- Joins a rover's sloping leg to the steering gearbox below it. Four a year, one per corner.
- Datum: steering axis at the gearbox's flat top; y points toward the rover's middle.
- Leg: aluminium tube, 41.275 mm outside. Its axis crosses the steering axis 29.3 mm up and rises 14° along +y; the tube ends 12.5 mm past the crossing.
- Gearbox top: 90 mm round. Four M5 screws come up at x = ±20, y = ±34.6.
- A sensor board, 20 × 58 mm along y, lies in that top; its screw heads stand 0.5 mm proud. An oval rubber seal, 50 × 71 mm outside, surrounds it and must be pressed flat.
- Leads of 6 and 4 mm come down the leg. The first leaves toward -y, the second to the left or right, depending on the corner, with the sensor's 2 mm lead.
- At the rear corners a suspension link is bolted to the side, 41.5 mm up the leg from the crossing.
- Loads: 740 N upward; 200 N sideways at the ground, 316 mm below.
- Rain, mud.

The leg's bore and the gearbox face must keep their 14° to each other, so I mill one block of 6061-T6 and powder-coat it. Bore, M5 threads and gearbox face are masked: the glue has only 0.1 mm all round, which the coat would fill, and it must grip bare metal.

The tube is bonded into a 41.475 mm bore, 72.5 mm deep. The side load twists it with 200 N × 0.345 m = 69 N m, only about 0.4 MPa in the glue; two 6.3 mm cross holes take bolts that back the bond; at the rear, one also holds the link.

A width of 54 mm covers the 50 mm seal and leaves 6.3 mm beside the bore. The foot follows the round gearbox top. Its M5 threads are 12 mm deep: the side load pulls each screw with about 0.8 kN.

Beyond the tube a 35 mm room lets the leads turn. It has a 10 mm port toward -y and one on each side, so one shape fits all corners and the unused port is plugged. A 5 mm hole drains it. The foot has a 3 mm recess over the sensor's screws and a 6 mm hole for its lead.

The part in build123d (millimetres):

```python
"""Leg clamp."""

from math import cos, radians, sin, tan
from build123d import *

def sind(angle):
    return sin(radians(angle))


def cosd(angle):
    return cos(radians(angle))


def tand(angle):
    return tan(radians(angle))


def polar(radius, angle, centre=(0, 0)):
    return (centre[0] + radius * cosd(angle), centre[1] + radius * sind(angle))


def grid(xs, ys):
    return [(x, y) for x in xs for y in ys]


def both(size, centre=0):
    return (centre - size, centre + size)


PITCH = {2: 0.4, 3: 0.5, 4: 0.7, 5: 0.8, 6: 1.0, 8: 1.25, 10: 1.5}
TAP_DRILL = {2: 1.6, 3: 2.5, 4: 3.3, 5: 4.2, 6: 5.0, 8: 6.8, 10: 8.5}
LEAD_IN, BOND_GAP = 0.5, 0.2  # chamfer at the mouth of a seat; what a bore is wider than the tube that is bonded into it with epoxy
CENTRE = [(0, 0)]
LEAD_PORT = 10
WHEELBASE = 880
PIVOT_Z = 455
LEG_SLOPE = 14
LEG_D = 41.275
LEG_END = 466
CLAMP_BOLTS = (412, 446)
CLAMP_W = 54
STEER_Z = 266
LID_TOP = 50
LID_D = 90
GEARBOX_BOLTS = grid(both(20), both(34.6))
SENSOR_BOARD = (20, 58)
SENSOR_LEAD, SENSOR_PORT, SENSOR_ROOM = (7.5, -20), 6, 3  # the lead rises into the clamp through a grommet, beside the drain
CLAMP_AXIS = PIVOT_Z - WHEELBASE / 2 * tand(LEG_SLOPE) - STEER_Z - LID_TOP
LEG_AT_AXIS = WHEELBASE / 2 / cosd(LEG_SLOPE)
DOWN = (Align.CENTER, Align.CENTER, Align.MAX)
X, Y, Z = Vector(1, 0, 0), Vector(0, 1, 0), Vector(0, 0, 1)


def top(z):
    """A face that looks up."""
    return Plane.XY.offset(z)


def under(z):
    """A face that looks down; its y runs against the piece's."""
    return Plane((0, 0, z), x_dir=X, z_dir=-Z)


def side(x, way=1):
    """A face that looks along x; it is read in (y, z), or (-y, z) if it looks the other way."""
    return Plane((x, 0, 0), x_dir=Y * way, z_dir=X * way)


def front(y, way=1):
    """A face that looks toward -y; it is read in (x, z), or (-x, z) if it looks the other way."""
    return Plane((0, y, 0), x_dir=X * way, z_dir=-Y * way)


def drilled(face, spots, diameter, depth):
    with Locations(face), Locations(*spots):
        Cylinder(diameter / 2, depth, align=DOWN, mode=Mode.SUBTRACT)


def seated(face, spots, diameter, depth, lead_in=LEAD_IN):
    """Bores with a chamfer at the mouth."""
    drilled(face, spots, diameter, depth)
    with Locations(face), Locations(*spots):
        Cone(diameter / 2, diameter / 2 + lead_in, lead_in, align=DOWN, mode=Mode.SUBTRACT)


def tapped(face, spots, size, depth):
    """Blind threads, with the tap drill three pitches deeper."""
    drilled(face, spots, size, depth)
    drilled(face, spots, TAP_DRILL[size], depth + 3 * PITCH[size])


def panel(xs, ys, radius=0, mode=Mode.ADD):
    """A rectangle between two x and two y, in the sketch at hand."""
    with Locations((sum(xs) / 2, sum(ys) / 2)):
        sizes = (abs(xs[1] - xs[0]), abs(ys[1] - ys[0]))
        RectangleRounded(*sizes, radius, mode=mode) if radius else Rectangle(*sizes, mode=mode)


def outline(*corners):
    """A polygon through the corners (x, y), counter-clockwise. A third figure rounds that corner."""
    with BuildSketch() as shape:
        Polygon(*[c[:2] for c in corners], align=None)
        for x, y, *radius in corners:
            if radius:
                fillet(shape.vertices().sort_by_distance((x, y, 0))[0], radius[0])
    return shape.sketch


CLAMP_LINE = Plane((0, 0, CLAMP_AXIS), x_dir=-X, z_dir=(0, cosd(LEG_SLOPE), sind(LEG_SLOPE)))  # up the leg; y is up
CLAMP_PORT, CLAMP_OUTLET = (8, -22), 13.5  # above and along the leg
CLAMP_DRAIN_Z, CLAMP_DRAIN_D, CLAMP_DRAIN_L = 8, 5, 12  # from the nose into the lowest corner of the room
CLAMP_REACH, CLAMP_FOOT, CLAMP_RIDGE, CLAMP_ROOM, CLAMP_ROOM_AT, CLAMP_ROOM_END = 60, 15, (8, 5), 35, (0, 2.5), -38
CLAMP_BEVEL, CLAMP_BLEND = 13, 8  # where the bevel meets top and side, and the radius there
CLAMP_PORT_AT = polar(CLAMP_PORT[0], LEG_SLOPE + 90, polar(CLAMP_PORT[1], LEG_SLOPE, (0, CLAMP_AXIS)))


def clamp_section():
    half, (ridge, rise) = CLAMP_W / 2, CLAMP_RIDGE
    flank = [(half, -60), (half, CLAMP_BEVEL, CLAMP_BLEND), (CLAMP_BEVEL, half, CLAMP_BLEND), (ridge, half), (ridge, half + rise)]
    return outline(*flank, *[(-x, *rest) for x, *rest in flank[::-1]])


half = CLAMP_W / 2
mouth = CLAMP_LINE.offset(CLAMP_REACH)
with BuildPart() as clamp:
    with BuildSketch(mouth):
        add(clamp_section())
    extrude(amount=-2 * CLAMP_REACH)
    split(bisect_by=Plane.XY)
    for rear, height in ((80, CLAMP_FOOT), (0, 80)):  # the foot and the nose follow the gearbox lid
        with BuildSketch():
            panel(both(40), (-80, rear))
            Circle(LID_D / 2, mode=Mode.SUBTRACT)
        extrude(amount=height, mode=Mode.SUBTRACT)
    seated(mouth, CENTRE, LEG_D + BOND_GAP, CLAMP_REACH + LEG_END - LEG_AT_AXIS)
    drilled(mouth, [CLAMP_ROOM_AT], CLAMP_ROOM, CLAMP_REACH - CLAMP_ROOM_END)
    drilled(CLAMP_LINE.offset(CLAMP_ROOM_END), [(0, CLAMP_OUTLET)], LEAD_PORT, CLAMP_REACH)
    drilled(front(-LID_D / 2), [(0, CLAMP_DRAIN_Z)], CLAMP_DRAIN_D, CLAMP_DRAIN_L)
    drilled(side(half), [polar(LEG_AT_AXIS - bolt, LEG_SLOPE, (0, CLAMP_AXIS)) for bolt in CLAMP_BOLTS], 6.3, CLAMP_W)
    drilled(side(half), [CLAMP_PORT_AT], LEAD_PORT, CLAMP_W)
    with BuildSketch():  # room over the angle board
        RectangleRounded(SENSOR_BOARD[0] + 4, SENSOR_BOARD[1] + 4, 5.5)
    extrude(amount=SENSOR_ROOM, mode=Mode.SUBTRACT)
    drilled(top(20), [SENSOR_LEAD], SENSOR_PORT, 20)
    tapped(under(0), GEARBOX_BOLTS, 5, 12)

result = clamp.part
```
